- Houses a frameless motor behind a strain wave reducer in a robot's wrist.
- z = 0 is the link's mounting face; plus is toward the reducer.
- Link: bore Ø82 behind z = 0; twelve M4 threads on Ø95, from 15°; an Ø4 dowel at 180° on the same circle.
- Reducer: seats at z = 6, pilot bore Ø72, the same twelve holes and dowel. Three more M4 holes at 0° and ±90° join it to the case on the bench.
- Stator: Ø70, z = −9 to −37, with winding ends in front and a groove along its side, 4 mm wide and 2.5 mm deep. It must not turn when hot.
- Front bearing 25 × 37 × 7, z = −6 to 1. The shaft pushes it backward with up to 170 N.
- Shaft seal 25 × 35 × 4, ahead of the bearing; grease beyond it.
- Rear cover: meets the case at z = −43 with a Ø69.9 spigot, and has four M3 holes at radius 38, from 45°.
- 204 Nm passes from reducer to link.
- Two per robot: 600 a year.

Bearing, stator and reducer must share one axis, so the case is turned from 6061-T6 bar in two chuckings. Aluminium also carries the winding's heat to the link.

A 6 mm flange lies between reducer and link. At a friction of 0.15, 204 Nm on a 47.5 mm radius needs 2.4 kN from each of twelve M4 screws, which they can give. The Ø72 pilot centres the reducer. The dowel passes a radial slot 1 mm longer than wide, so it only sets the angle.

The stator is shrunk into a bore 0.1 mm under its size. A set screw keys it if the case gets too hot to grip.

A shoulder stops the bearing in front. Against the backward push I don't trust adhesive, since warm aluminium grows away from the steel ring. The seat runs on into a boss with a 3 mm wall, grooved for a 1.5 mm snap ring. Round the boss, a 3 mm deep recess makes room for the winding ends.

CAD program (CadQuery, mm):

```python
"""Wrist motor case."""

import math
import cadquery as cq

PITCH = {3: 0.5, 4: 0.7, 5: 0.8, 6: 1, 8: 1.25, 10: 1.5, 12: 1.75}
CLEARANCE = {3: 3.4, 4: 4.5, 5: 5.5, 6: 6.6, 8: 9, 10: 11, 12: 13.5}
PLAY, SLIP, CLOSE = 0.12, 0.04, 0.02  # clearance of a large pilot, of a small one, and of a ground or bonded seat
SHRINK, DOWEL_SLIP = 0.1, 0.03  # interference of a stator in its heated case, more than the case outgrows it by in 70 K; oversize of a slip reamer
DOWEL_SLOT = 1  # how much longer than wide the slot is through which a reducer's dowel clocks the flange behind it
SEAL_ROOM = 2.5
BOSS_WALL = 3
LEAD_IN = 0.5
SET_SCREW = 4

# motor
stator = 70
stack = 28
barrel = 82
nose = 6  # from the mounting face back to the stator's room
bearing_bore, bearing_outside, bearing_width = 25, 37, 7
shaft_seal = 35
screw = 3  # of the rear carrier
carrier_screw = 12

# reducer
flange = 104
plate = 6  # the flange between seat and reducer
pilot = 72
mount_count, mount_size, mount_circle, mount_dowel = 12, 4, 95, 4
tie = 4  # size of the three screws that make one unit of reducer and motor
ring_thickness, groove, groove_width = 1.5, 38, 1.6

stator_seat = stator - SHRINK
stator_at = -nose - 3
tail = stator_at - stack - 6
bearing_face = -nose + bearing_width  # where the front bearing meets the case's shoulder
seal_at = bearing_face + SEAL_ROOM


def chamfered(profile):
    """The corners (diameter, z) of a turned profile, in which a third number asks for a chamfer."""
    corners = []
    for before, corner, after in zip(profile[-1:] + profile[:-1], profile, profile[1:] + profile[:1]):
        for d, z, *_ in (before, after) if len(corner) > 2 else ():
            share = corner[2] / math.hypot((d - corner[0]) / 2, z - corner[1])
            corners.append((corner[0] + (d - corner[0]) * share, corner[1] + (z - corner[1]) * share))
        if len(corner) == 2:
            corners.append(corner)
    return corners


def turned(profile):
    points = [(d / 2, z) for d, z in chamfered(profile)]
    return cq.Workplane("XZ").polyline(points).close().revolve(360, (0, 0, 0), (0, 1, 0))


def ring_profile(outside, bore, z0, z1):
    return [(bore, z0), (outside, z0), (outside, z1), (bore, z1)]


def tap_depth(size, engaged):
    """A thread runs a pitch and a half past its screw's tip."""
    return engaged + math.ceil(3 * PITCH[size]) / 2


C = LEAD_IN

# Carries the front bearing, the shaft seal and the stator, which is shrunk in.
top = plate + 2
seat = bearing_outside + CLOSE
outside = [
    (pilot - SLIP, top, C), (pilot - SLIP, plate),
    (flange, plate, C), (flange, 0, C),
    (barrel - PLAY, 0), (barrel - PLAY, -9),
    (barrel - 0.6, -10), (barrel - 0.6, tail, C),
]
inside = [
    (stator_seat, tail, C), (stator_seat, stator_at),
    (seat, stator_at, C), (seat, bearing_face),
    (shaft_seal - 2, bearing_face), (shaft_seal - 2, seal_at),
    (shaft_seal, seal_at), (shaft_seal, top, C),
]
case = turned(outside + inside)

# drive screws
case = case.cut(
    cq.Workplane("XY")
    .polarArray(mount_circle / 2, 180 / mount_count, 360, mount_count)
    .circle(CLEARANCE[mount_size] / 2)
    .extrude(plate)
)

# reducer screws
case = case.cut(
    cq.Workplane("XY")
    .pushPoints([(0, -mount_circle / 2), (mount_circle / 2, 0), (0, mount_circle / 2)])
    .circle(tie / 2)
    .extrude(plate)
)

# stator screw
# Its point stands in a groove of the stator, and holds it even in a case that is too hot.
case = case.cut(
    cq.Workplane("YZ", origin=(0, 0, stator_at - stack / 2))
    .circle(SET_SCREW / 2)
    .extrude(-barrel / 2)
)

# carrier screws
depth = tap_depth(screw, carrier_screw - bearing_width)
core = screw - PITCH[screw]
deep = depth + 2.5 * PITCH[screw]
carrier_hole = turned([
    (0, -1), (screw, -1), (screw, depth), (core, depth),
    (core, deep), (0, deep + core / 2 / math.tan(math.radians(70))),
])
for angle in (45, 135, 225, 315):
    x = (stator + barrel) / 4 * math.cos(math.radians(angle))
    y = (stator + barrel) / 4 * math.sin(math.radians(angle))
    case = case.cut(carrier_hole.translate((x, y, tail)))

# the pilot centres it; the dowel passes through a radial slot, and only clocks it
dowel = mount_dowel + DOWEL_SLIP
case = case.cut(
    cq.Workplane("XY")
    .center(-mount_circle / 2, 0)
    .slot2D(DOWEL_SLOT + dowel, dowel)
    .extrude(plate)
)

# The recess before the stator's end turns: from the stator's shoulder in to the boss round the front bearing
case = case.cut(turned(ring_profile(stator - 4, bearing_outside + 2 * BOSS_WALL, stator_at, -nose)))

# The snap ring in this groove holds the front bearing in its case when the wave generator pushes backward.
flank = -nose - ring_thickness
case = case.cut(turned(ring_profile(groove, bearing_bore, flank, flank + groove_width)))

result = case
```
